An inductive sensor on a robot's gripper should tell whether the jaws are open, holding a part or shut on nothing. It needs a target that moves with one finger.

Distances along the gripper count from the tool flange, heights from the gripper's axis. With the jaws open the finger's outer face is at height 57.5 mm; closing brings it 8 mm nearer to the axis. The finger begins at 94 mm, and two M6 screws hold it to its jaw at 116 and 136 mm. They may pass through your part as well. The sensor's face is 22 mm wide, runs from 64 to 86 mm at height 61.5 mm and looks towards the axis. Its support ends at 64 mm and reaches below that height. The finger is 36 mm wide and centred on the axis; its two screws and the middle of the sensor's face lie 7 mm to the same side of it.

The sensor reads steel from 0 to 10 mm and mustn't be touched. Swarf and coolant. 300 a year.

Between the open finger and the sensor's face there are 4 mm. A flag 3 mm thick leaves 1 mm with the jaws open and 9 mm with them shut, so the whole stroke lies inside the sensor's range and a gripped part reads somewhere between.

The flag is 22 mm wide, like the sensor's face. It reaches back under the sensor to 66 mm, 2 mm short of the support, and so overhangs the finger by 28 mm. A 5.5 mm radius leads it into a block 46 mm long and 15 mm high.

The finger's own two screws pass through that block, so the gripper needs no extra threads. Their heads sit in counterbores 6 mm deep, where swarf can't catch on them.

The sensor wants steel. I mill the profile on its side from C45 flat bar, drill it and blacken it.

The model, in FreeCAD:

```python
"""Switch dog. It sits on the upper finger. Its flag is 1 from the switch's face with the jaws open and 9 with them shut and empty; a gripped part holds it between."""

import FreeCAD as App
import Part
from FreeCAD import Vector

CLEARANCE = {3: 3.4, 4: 4.5, 5: 5.5, 6: 6.6, 8: 9, 10: 11, 12: 13.5, 14: 15.5, 16: 17.5, 20: 22}
COUNTERBORE = {4: 8, 5: 10, 6: 11, 8: 15, 10: 18, 12: 20, 16: 26}
JAW_Z = 126
JAW_OPEN = 45.5
JAW_SCREW_PITCH = 20
FINGER_SIZE = (36, 12)
UPWARD = Vector(0, 1, 0)


def drill(shape, places, d, depth):
    tools = [Part.makeCylinder(d / 2, depth + 0.5, at - UPWARD * depth, UPWARD) for at in places]
    return shape.cut(tools)


def clear(shape, places, thread, depth, sunk=0):
    """Clearance holes, counterbored `sunk` deep."""
    shape = drill(shape, places, CLEARANCE[thread], depth)
    if sunk:
        shape = drill(shape, places, COUNTERBORE[thread], sunk)
    return shape


def edge_at(shape, point):
    """The edge whose middle is at the point."""
    return min(shape.Edges, key=lambda e: e.CenterOfMass.distanceToPoint(point))


DOG_SIZE = (22, 46, 15)
FINGER_TOP = JAW_OPEN + FINGER_SIZE[1]
JAW_X = 7
FLAG_THICK, SWITCH_GAP = 3, 1
SWITCH_AT = Vector(JAW_X, FINGER_TOP + FLAG_THICK + SWITCH_GAP, 64)

(width, length, height), base, front = DOG_SIZE, FINGER_TOP, JAW_Z + 18
back, tip = front - length, SWITCH_AT.z + 2
FINGER_SCREWS = [Vector(JAW_X, base + height, JAW_Z + i * JAW_SCREW_PITCH / 2) for i in (-1, 1)]

# side view as (z, y)
side = [(tip, base), (front, base), (front, base + height), (back, base + height), (back, base + FLAG_THICK), (tip, base + FLAG_THICK)]
points = [Vector(JAW_X - width / 2, y, z) for z, y in side]
dog = Part.Face(Part.makePolygon(points + points[:1])).extrude(Vector(width, 0, 0))

dog = dog.makeFillet(2, [edge_at(dog, Vector(JAW_X, base + height, z)) for z in (front, back)])
dog = dog.makeFillet(5.5, [edge_at(dog, Vector(JAW_X, base + FLAG_THICK, back))])
dog = clear(dog, FINGER_SCREWS, 6, height, 6)

result = dog
Part.show(result)
```
